Design the lever that turns a cam's rise into the push that lifts a doll's cup. Take the pivot as datum: a 5.45 mm hub is soldered in there. The cam's axis is 26 mm left and 20 mm below; its edge grows from 15.5 to 19.5 mm in radius, and the lever touches it straight above that axis. An M2 adjusting screw, upright, stands 72 mm left and 8.3 mm behind the lever's plane and carries a push rod with about 1.5 N; at rest the rod's foot is 2 mm above the pivot's height. A mirrored lever needs the space beyond 11.5 mm behind. The lever also passes a 1.75 mm wide guide slot 61 mm from the pivot. It swings 9°, and 150 are made a year.

The lever multiplies the cam's 4 mm rise by 72 / 26, to about 11 mm at the rod. It is cut from 1.52 mm steel sheet, which leaves 0.11 mm on each side in the guide slot.

The contact is a nose of 2.5 mm radius cut in the lever's own edge, so no roller is needed at these speeds. On both sides of the nose the lower edge stays 2.2 mm above the pivot's height and clears the highest part of the cam by 2.7 mm.

The rod stands out of the lever's plane. An 8 mm wide tab is therefore bent backward at the end and tapped M2 for the screw. It stops 11.1 mm from the lever's middle, short of the mirrored lever.

The blade is deepest above the nose, where the moment is 1.5 × 46 = 69 N·mm. At about 6.5 mm depth that is 6 MPa, and the tip gives by only hundredths of a millimetre. Low-carbon sheet bends without cracking.

The part in FreeCAD (millimetres):

```python
"""Cup lever. The origin is on the pivot's axis, at the back face of the blade; y points up and z to the front."""

import FreeCAD as App
import Part
from FreeCAD import Vector
from math import sqrt

LEG_X = 16
SHEET = 1.52
CAM_AT = (30, 48)
LEVER_AT = (56, 68)
CAM_R = 15.5
NOSE_R = 2.5
FAR_LANE = 11.5
TAPPET_Y = 3.2
TAB_END_Y = 0.4
LEVER_TAB_Z = 65
LEVER_TOP = 74
LEVER_BORE = 5.5


def flange(x, width, foot, reach, side):
    """A tab that leaves the edge y = foot of a sheet on the XY plane through a bend of one thickness, and runs to z = reach. side: 1 if the sheet lies below that edge, -1 above it."""
    way, face = (1, SHEET) if reach > 0 else (-1, 0)
    bend_z = face + way * SHEET

    def at(out, z):
        return Vector(x - width / 2, foot + side * out, z)

    def bend(r):
        return Part.Arc(at(0, bend_z - way * r), at(r / sqrt(2), bend_z - way * r / sqrt(2)), at(r, bend_z)).toShape()

    profile = Part.Wire([
        bend(2 * SHEET),
        Part.LineSegment(at(2 * SHEET, bend_z), at(2 * SHEET, reach)).toShape(),
        Part.LineSegment(at(2 * SHEET, reach), at(SHEET, reach)).toShape(),
        Part.LineSegment(at(SHEET, reach), at(SHEET, bend_z)).toShape(),
        bend(SHEET),
        Part.LineSegment(at(0, bend_z - way * SHEET), at(0, bend_z - way * 2 * SHEET)).toShape(),
    ])
    return Part.Face(profile).extrude(Vector(width, 0, 0))


NOSE_AT = (CAM_AT[0] - LEVER_AT[0], CAM_AT[1] + CAM_R + NOSE_R - LEVER_AT[1])  # from the lever's pivot
LEVER_TAB_W = 8


def lever_sketch(tip, foot):
    """About the pivot, down to where the tappet's tab bends away."""
    top = LEVER_TOP - LEVER_AT[1]
    (x, y), half = NOSE_AT, LEVER_TAB_W / 2
    points = [(x + NOSE_R, y), (x + NOSE_R + 1, 2.2), (-11, 2.2), (0, -4), (0, 4), (-8, top + 1), (x, top + 3),
              (tip - half, top), (tip - half, foot), (tip + half, foot), (tip + half, 2.2),
              (x - NOSE_R - 1, 2.2), (x - NOSE_R, y)]
    outline = Part.makePolygon([Vector(px, py, 0) for px, py in points])
    nose = Part.Arc(Vector(x - NOSE_R, y, 0), Vector(x, y - NOSE_R, 0), Vector(x + NOSE_R, y, 0)).toShape()
    return Part.Face(Part.Wire(outline.Edges + [nose]))


leg, lane = -LEG_X, -FAR_LANE
tip, foot = leg - LEVER_AT[0], LEVER_TAB_Z + 2 * SHEET - LEVER_AT[1]

blade = lever_sketch(tip, foot).extrude(Vector(0, 0, SHEET))
# the cylinder's seam is turned into the blade
pivot = Part.makeCylinder(4.8, SHEET).rotated(Vector(0, 0, 0), Vector(0, 0, 1), 180)
tab = flange(tip, LEVER_TAB_W, foot, SHEET / 2 + lane + TAB_END_Y, -1)
part = blade.multiFuse([pivot, tab]).removeSplitter()

bore = Part.makeCylinder(LEVER_BORE / 2, 3 * SHEET, Vector(0, 0, -SHEET))

# On the underside of the lever's tab
tappet_at = Vector(tip, LEVER_TAB_Z - LEVER_AT[1], SHEET / 2 + lane + TAPPET_Y)
tappet_hole = Part.makeCylinder(1, SHEET, tappet_at, Vector(0, 1, 0))

result = part.cut(bore).cut(tappet_hole)
Part.show(result)
```
